In a bedroom door lock's gear motor, this is the wheel that the motor drives directly. It makes most of the noise, so quiet running comes first.

- Driven by a brass pinion: 10 teeth, module 0.2, 20 degrees, shift +0.55, tips Ø2.58, at 4.6 mm centres. Ratio 3.6.
- Sits on a steel hub Ø3.6 with two flats 1.9 mm apart, and must turn with it without play. It is pushed on from the side away from the next wheel.
- Axial room: 1.6 mm between a fixed wall and the next wheel.
- The motor's pinion slides into mesh endways, from the side of the next wheel.
- Speed up to 5,700 rpm, both ways. Worst torque 6.6 mN m, a blow at the end of a stroke.
- Greased, indoors; 500,000 a year.

Acetal against brass runs quietly and tolerates thin grease. The blow puts 6.6 / 3.6 = 1.8 N on the teeth, roughly 27 MPa at the root of a 1.0 mm wide wheel, which acetal can take. That width also leaves 0.3 mm of air on each side.

The ratio gives 36 teeth. They carry a shift of -0.55 to match the pinion at standard centres, and are thinned for 0.05 mm of backlash. Injection moulding makes them in one shot.

The opening copies the hub but is 0.04 mm smaller, so the wheel is a press fit and the flats carry the torque. A 0.1 mm chamfer leads the hub in, and the tooth tips are chamfered on the same face for the motor's pinion. The two gates face the hub's flats, where the web is widest, in wells 0.2 mm deep that keep their stubs below the face.

The part in FreeCAD (millimetres):

```python
"""First wheel."""

import math
import FreeCAD as App
import Part
from FreeCAD import Vector

LEAD_IN = 0.3
SMALL_LEAD_IN = 0.1
STAGES = [(0.2, 10, 36, 1.0), (0.2, 10, 40, 1.1), (0.2, 10, 40, 1.5), (0.3, 9, 30, 3.2)]
PRESSURE_ANGLE = 20
SHIFT, PINION_ADDENDUM, TIP_CLEARANCE, BACKLASH = 0.55, 1.45, 0.07, 0.05  # the first two in modules
HUB_D = 3.6
HUB_FLATS = 1.9
HUB_PRESS = 0.04
GATE_SUNK, GATE_WELL_D = 0.3, 0.9  # default depth of a gate's well, and its diameter; this wheel's wells are WHEEL_GATE_SUNK deep
WHEEL_GATE_R = 2.0
WHEEL_GATE_SUNK = 0.2
CENTRES = [module * (small + large) / 2 for module, small, large, _ in STAGES]
ORIGIN, Z_AXIS = Vector(0, 0, 0), Vector(0, 0, 1)


def tooth_outline(module, teeth, shift, tip_r, root_r, thinning=0):
    """Involute teeth with full round roots, the first on +x; shift and thinning are in modules."""
    angle, pitch = math.radians(PRESSURE_ANGLE), 2 * math.pi / teeth
    base_r = module * teeth / 2 * math.cos(angle)
    half = (math.pi / 2 + 2 * shift * math.tan(angle) - thinning) / teeth + math.tan(angle) - angle
    rolls = [math.sqrt((tip_r / base_r) ** 2 - 1) * (k / 7) ** 0.8 for k in range(8)]
    flank = [(base_r * math.hypot(1, roll), half - roll + math.atan(roll)) for roll in rolls]

    def at(r, turn):
        return Vector(r * math.cos(turn), r * math.sin(turn), 0)

    flanks = []
    for side in (-1, 1):
        curve = Part.BSplineCurve()
        curve.interpolate([at(r, side * turn) for r, turn in flank])
        flanks.append(curve.toShape())
    tip = Part.Arc(at(tip_r, -flank[-1][1]), at(tip_r, 0), at(tip_r, flank[-1][1])).toShape()
    root = Part.Arc(at(base_r, half), at(root_r, pitch / 2), at(base_r, pitch - half)).toShape()
    tooth = [flanks[0], tip, flanks[1], root]
    return Part.Face(Part.Wire([edge.rotated(ORIGIN, Z_AXIS, 360 * k / teeth) for k in range(teeth) for edge in tooth]))


def tip_radii(stage):
    """Of pinion and wheel; the wheel's tips reach to where the pinion's involute begins."""
    module, small, large, _ = STAGES[stage]
    angle = math.radians(PRESSURE_ANGLE)
    return module * (small / 2 + PINION_ADDENDUM), math.hypot(module * large / 2 * math.cos(angle), CENTRES[stage] * math.sin(angle))


def wheel_teeth(stage):
    (module, _, teeth, _), (mate_r, tip_r) = STAGES[stage], tip_radii(stage)
    return tooth_outline(module, teeth, -SHIFT, tip_r, CENTRES[stage] - mate_r - TIP_CLEARANCE, BACKLASH / module)


def end_chamfer(radius, end, way, size=LEAD_IN):
    """What a chamfer takes off teeth or a shaft of that radius, at the level end, which faces up (way 1) or down (-1)."""
    corner = Part.makePolygon([
        Vector(radius - size, 0, end),
        Vector(radius + size, 0, end),
        Vector(radius + size, 0, end - 2 * way * size),
        Vector(radius - size, 0, end),
    ])
    return Part.Face(corner).revolve(ORIGIN, Z_AXIS, 360)


def flatted(diameter, flats):
    """A circle with two flats that face along x."""
    r, x = diameter / 2, flats / 2
    y = math.sqrt(r ** 2 - x ** 2)
    return Part.Face(Part.Wire([
        Part.LineSegment(Vector(x, -y, 0), Vector(x, y, 0)).toShape(),
        Part.Arc(Vector(x, y, 0), Vector(0, r, 0), Vector(-x, y, 0)).toShape(),
        Part.LineSegment(Vector(-x, y, 0), Vector(-x, -y, 0)).toShape(),
        Part.Arc(Vector(-x, -y, 0), Vector(0, -r, 0), Vector(x, -y, 0)).toShape(),
    ]))


def gate_wells(radius, count, face_z, deep=GATE_SUNK, diameter=GATE_WELL_D):
    """Wells in a gear's back face, which keep the stubs of its gates below that face."""
    well = Part.makeCone(diameter / 2, diameter / 2 - deep / 4, deep, Vector(radius, 0, face_z))
    return Part.makeCompound([well.rotated(ORIGIN, Z_AXIS, 360 * k / count) for k in range(count)])


wide = STAGES[0][3]
wheel = wheel_teeth(0).extrude(Vector(0, 0, wide))
# turned by half a tooth, so that the cone's seam lies in a gap and splits no tooth's chamfer
tip_chamfer = end_chamfer(tip_radii(0)[1], wide, 1, 2 * SMALL_LEAD_IN)
wheel = wheel.cut(tip_chamfer.rotated(ORIGIN, Z_AXIS, 180 / STAGES[0][2]))
wheel = wheel.cut(flatted(HUB_D - HUB_PRESS, HUB_FLATS - HUB_PRESS).extrude(Vector(0, 0, wide)))
hub_rim = [
    e for e in wheel.Edges
    if all(abs(v.Z - wide) < 1e-4 and math.hypot(v.X, v.Y) < HUB_D / 2 for v in e.Vertexes)
]
wheel = wheel.makeChamfer(SMALL_LEAD_IN, hub_rim)
wheel = wheel.cut(gate_wells(WHEEL_GATE_R, 2, 0, WHEEL_GATE_SUNK))

result = wheel
Part.show(result)
```
